A toy's motor runs at 4,040 rpm and its main axle should turn at about 360. This part links them in two steps. Axial sizes start at the face of the boss that holds its pin.
- Pin: steel, 0.8 mm, fixed; its head's underside is at 4.2 mm.
- Motor pinion: 10 teeth, module 0.3, 20 degrees, shift +0.2, full thickness, from -0.7 to 1.4 mm, at 6.21 mm centres.
- Axle gear: 36 teeth, module 0.3, already thinned for backlash, from 2.0 to 3.5 mm, at 6.96 mm centres.
- The axle's own boss, 3.6 mm across, reaches out to 1.35 mm and must be cleared.
- The first mesh needs 0.1 mm of backlash, taken from this part.
- The motor stalls at 0.57 mN m.
- No lubrication; 500,000 needed yearly.

The two centre distances and the speed settle the teeth. A 31-tooth wheel meets the motor at 6.21 mm, and a 10-tooth pinion shifted by +0.2 meets the axle gear at 6.96 mm. Together they reduce by 3.1 x 3.6 = 11.2.

The wheel's tips reach 4.98 mm. The axle's boss begins 6.96 - 1.8 = 5.16 mm away, so they pass with about 0.2 mm to spare.

Both rings are one acetal moulding, so no joint carries the torque. The mould parts at the step between them, with one ring in each half.

The wheel is 1.2 mm wide. The pinion is 2.6 mm long and overlaps the axle gear by at least 0.5 mm at each end, so end float never shortens the mesh. The shift lessens undercut and leaves 0.66 mm of wall between tooth root and the 0.9 mm bore. At stall a pinion tooth carries about 1.1 N. Overall length is 3.8 mm, which gives 0.2 mm of float at each end.

CAD program (CadQuery, mm):

```python
"""Compound gear. z = 0 is the step between wheel and pinion, 1.4 mm out from the face of the pin's boss when the float is shared equally; z points away from the boss."""

import math
import cadquery as cq

PRESSURE_ANGLE = 20
ADDENDUM, DEDENDUM = 1.1, 1.5  # modules, to DIN 58400: with all play taken up, the contact ratio is still over 1.2
BACKLASH = 0.1  # of a mesh; in the reduction it comes off the wheels alone
REDUCTION_MODULE = 0.3
PINION_TEETH = 10
WHEEL_TEETH = 31
PINION_SHIFT = 0.2  # against undercut
WHEEL_W = 1.2
SMALL_PINION_W = 2.6
RUN = 0.1  # play of the gear on its pin; the pin's other end is knurled where it is pressed into the boss, and passes through the bore
LEAD_IN = 0.2
COMPOUND_PIN = (0.8, 7, 1.5, 0.55)


def polar(radius, angle):
    return (radius * math.cos(math.radians(angle)), radius * math.sin(math.radians(angle)))


def teeth(module, count, thinning, shift=0, dedendum=DEDENDUM):
    """The outline of an involute spur gear with a tooth on +x; thinning is its share of the backlash."""
    pitch_r = module * count / 2
    base_r, tip_r, root_r = pitch_r * math.cos(math.radians(PRESSURE_ANGLE)), pitch_r + module * (ADDENDUM + shift), pitch_r - module * (dedendum - shift)

    def involute(radius):
        angle = math.acos(min(base_r / radius, 1))
        return math.tan(angle) - angle

    def half_tooth(radius):
        thickness = module * (math.pi / 2 + 2 * shift * math.tan(math.radians(PRESSURE_ANGLE))) - thinning
        return math.degrees(thickness / 2 / pitch_r + involute(pitch_r) - involute(radius))

    start_r = max(base_r, root_r)
    radii = [start_r + (tip_r - start_r) * share for share in (0, 0.1, 0.3, 0.6, 1)]
    outline = cq.Workplane("XY").moveTo(*polar(start_r, -half_tooth(start_r)))
    for k in range(count):
        middle = 360 * k / count
        following = middle + 360 / count
        rising = [polar(r, middle - half_tooth(r)) for r in radii]
        falling = [polar(r, middle + half_tooth(r)) for r in reversed(radii)]
        outline = (
            outline.spline(rising[1:], includeCurrent=True)
            .lineTo(*falling[0])
            .spline(falling[1:], includeCurrent=True)
        )
        if root_r < start_r:
            outline = outline.lineTo(*polar(root_r, middle + half_tooth(root_r)))
            outline = outline.lineTo(*polar(root_r, following - half_tooth(root_r)))
        if k < count - 1:
            outline = outline.lineTo(*polar(start_r, following - half_tooth(start_r)))
    return outline.close()


def bore(d, z0, z1):
    """A through bore along z with a lead-in at its lower end."""
    return (
        cq.Workplane("XZ")
        .polyline([(0, z0), (d / 2 + LEAD_IN / 2, z0), (d / 2, z0 + LEAD_IN), (d / 2, z1), (0, z1)])
        .close()
        .revolve(360, (0, 0, 0), (0, 1, 0))
    )


gear = (
    teeth(REDUCTION_MODULE, WHEEL_TEETH, BACKLASH)
    .extrude(-WHEEL_W)
    .union(teeth(REDUCTION_MODULE, PINION_TEETH, 0, PINION_SHIFT).extrude(SMALL_PINION_W))
    .cut(bore(COMPOUND_PIN[0] + RUN, -WHEEL_W, SMALL_PINION_W))
)

result = gear
```
